- Closes the front of a farm drone's nose and carries two lamps and a stereo camera. It comes off for access to the plugs behind.
- Datum: aircraft centre line, y forward, z from the ground.
- Meets the nose shells at y 520. Their edge runs from z 432 to 560, about 134 mm either side of centre at the bottom and 149.5 at the top.
- Two flat hooks on the upper shell, at x ±63, reach 5 mm forward under the cap's top edge. Their tops are at z 556.8.
- Threaded seats for M4 at x ±128, z 528, y 526.
- Lamps: 34 mm round at x ±80, z 514, ears at ±24 mm.
- Camera: 16 mm lenses at x ±65, z 470; ears at x ±86.
- Lamps and lenses stand 12 mm ahead of their ears.
- Sun, rain, hose-down. 30,000 a year.

Lamps and camera come off with the cap, so it is both a cover and their bracket. It is one ASA moulding with a 2 mm wall; ASA keeps its colour and toughness in the sun.

The face stands 42 mm ahead of the seam, which gives the leads room to bend behind the lamps. Six bosses end 11 mm behind the face. With ears 12 mm behind their glass, lamps and lenses then stand 1 mm proud, and the cap does not shade them. The holes have 0.8 mm of play on the diameter, so the bosses alone place the units.

The hooks keep the top edge from sinking below the upper shell, but don't stop it from coming forward. Two M4 screws do that, and are enough for so light a part. They sit in deep wells whose floors rest on the seats at y 526, and the pull goes straight into the shell behind. The sides taper toward the face, which also frees the part from its mould.

The part in build123d (millimetres):

```python
"""Nose cap."""

import math
from build123d import *

DRAFT = 1.5
WALL = 2  # mouldings and small castings
INSIDE_R = WALL / 2
ROOT_R = WALL / 4
CLEAR = {3: 3.4, 4: 4.5, 5: 5.5, 6: 6.6, 8: 8.4}  # ISO 273 clearance holes
SIDES = (1, -1)
NOSE_FLOOR = 432
NOSE_FRONT = 520
NOSE_DECK = 560
NOSE_CAP = 42
NOSE_CAP_SCREWS = [(s * 128, 528) for s in SIDES]
STEREO_X = 65
LAMP_X, LAMP_Z, LAMP_D, LOW_STEREO_Z = 80, 514, 34, 470
ADD = Mode.ADD
CUT = Mode.SUBTRACT
Z = Vector(0, 0, 1)


def sin(angle):
    return math.sin(math.radians(angle))


def tan(angle):
    return math.tan(math.radians(angle))


def corner_arc(before, corner, after, radius):
    """Start, middle and end of the arc that rounds a corner."""
    a, b = (before - corner).normalized(), (after - corner).normalized()
    half = a.get_angle(b) / 2
    return corner + a * (radius / tan(half)), corner + (a + b).normalized() * (radius / sin(half) - radius), corner + b * (radius / tan(half))


def outline(points, radius, inset=0.0):
    """Sketch of an anticlockwise polygon with round corners; a third number is that corner's own radius."""
    corners = [Vector(*p[:2]) for p in points]
    moved, radii = [], []
    for k, corner in enumerate(corners):
        a, b = (corner - corners[k - 1]).normalized(), (corners[(k + 1) % len(corners)] - corner).normalized()
        moved.append(corner + Z.cross(a + b) * (inset / (1 + a.dot(b))))
        radii.append(max((points[k][2] if len(points[k]) > 2 else radius) - inset * math.copysign(1, a.cross(b).Z), 0.6))
    arcs = [corner_arc(moved[k - 1], p, moved[(k + 1) % len(moved)], radii[k]) for k, p in enumerate(moved)]
    return Face(Wire([e for k, arc in enumerate(arcs) for e in (Edge.make_line(arcs[k - 1][2], arc[0]), Edge.make_three_point_arc(*arc))]))


def both_sides(right):
    """A symmetric polygon from its right half, listed toward +y."""
    return [*right, *((-p[0], *p[1:]) for p in reversed(right))]


def polygon(points):
    return Face(Wire.make_polygon([Vector(*p) for p in points]))


def posts(spots, d, start, end, on=Plane.XY, draft=DRAFT, mode=ADD):
    """A pattern of round bosses, or cored holes, d across at start."""
    top = d / 2 - abs(end - start) * tan(draft)
    post = revolve(polygon([(0, 0, start), (d / 2, 0, start), (top, 0, end), (0, 0, end)]), Axis.Z, mode=Mode.PRIVATE).solid()
    add([on.location * Pos(*at) * post for at in spots], mode=mode)


def stack(levels, mode=ADD):
    """Lofts facets through (height or place, sketch)."""
    loft([(at if isinstance(at, Location) else Pos(0, 0, at)) * sketch for at, sketch in levels], ruled=True, mode=mode)


def inside_corners(piece, sharp=15):
    """The edges at which two faces of a piece meet in a notch, turning by more than sharp degrees."""
    sides = {}
    for face in piece.faces():
        for edge in face.edges():
            sides.setdefault(edge, []).append(face.normal_at(edge @ 0.5))
    return ShapeList(edge for edge, ways in sides.items() if ways[0].get_angle(ways[-1]) > sharp and ways[0].cross(ways[-1]).dot(edge % 0.5) < 0)


def lying_at(edges, *heights, axis=Axis.Z):
    """Those edges that lie at one of the heights."""
    return ShapeList(edge for edge in edges if any(all(abs((edge @ share).dot(axis.direction) - h) < 0.01 for share in (0, 0.5, 1)) for h in heights))


def round_corners(piece, *seats, axis=Axis.Z):
    """Rounds a moulding's inside corners; those round the screw seats at the heights given leave room for the heads."""
    fillet((corners := inside_corners(piece)) - lying_at(corners, *seats, axis=axis), INSIDE_R)
    if seats:
        fillet(lying_at(inside_corners(piece), *seats, axis=axis), ROOT_R)


SIDE = Plane.XZ


def wells(spots, mouth, floor, inset, on=Plane.XY):
    """Sunk screw seats in a cover's skin; floor is the face that lies on the threaded seats."""
    way = math.copysign(1, mouth - floor)
    posts(spots, 9 + 1.6 * inset + 2 * abs(mouth - floor) * tan(1), mouth, floor + way * (WALL - inset), on, draft=1, mode=CUT)


CHIN_KNEE = 456
CAP_SEAT = NOSE_FRONT + 6
CAP_FACE = NOSE_FRONT + NOSE_CAP
LAMP_EAR, LOW_STEREO_EAR, CAP_BOSS = 24, 86, 11
CAP_BOSSES = [*((s * LAMP_X + t * LAMP_EAR, LAMP_Z) for s in SIDES for t in SIDES), *((s * LOW_STEREO_EAR, LOW_STEREO_Z) for s in SIDES)]


def cap_skin(inset):
    rim = both_sides([(134, NOSE_FLOOR, 14), (145, CHIN_KNEE, 30), (149.5, NOSE_DECK, 20)])
    face = both_sides([(116, NOSE_FLOOR + 18, 10), (124, CHIN_KNEE + 10, 20), (128, NOSE_DECK - 18, 14)])
    with BuildPart() as skin:
        stack([(SIDE.offset(inset / 5 - NOSE_FRONT).location, outline(rim, 14, inset)), (SIDE.offset(16 + inset / 3 - CAP_FACE).location, outline(rim, 14, 4 + inset)),
               (SIDE.offset(inset - CAP_FACE).location, outline(face, 10, inset / 2))])
        wells(NOSE_CAP_SCREWS, -CAP_FACE - 2, -CAP_SEAT, inset, SIDE)
    return skin.part


with BuildPart() as cap:
    add(cap_skin(0))
    add(cap_skin(WALL), mode=CUT)
    posts(CAP_BOSSES, 6.4, WALL - CAP_FACE, CAP_BOSS - CAP_FACE, SIDE)
    round_corners(cap, CAP_SEAT + WALL, axis=Axis.Y)
    posts(CAP_BOSSES, 2.3, CAP_BOSS - CAP_FACE, 2 - CAP_FACE, SIDE, draft=0, mode=CUT)
    posts(NOSE_CAP_SCREWS, CLEAR[4], 1 - CAP_SEAT, -CAP_SEAT - 4, SIDE, draft=0, mode=CUT)
    posts([(s * LAMP_X, LAMP_Z) for s in SIDES], LAMP_D + 0.8, WALL - CAP_FACE, -CAP_FACE, SIDE, mode=CUT)
    posts([(s * STEREO_X, LOW_STEREO_Z) for s in SIDES], 16.8, WALL - CAP_FACE, -CAP_FACE, SIDE, mode=CUT)

result = cap.part
```
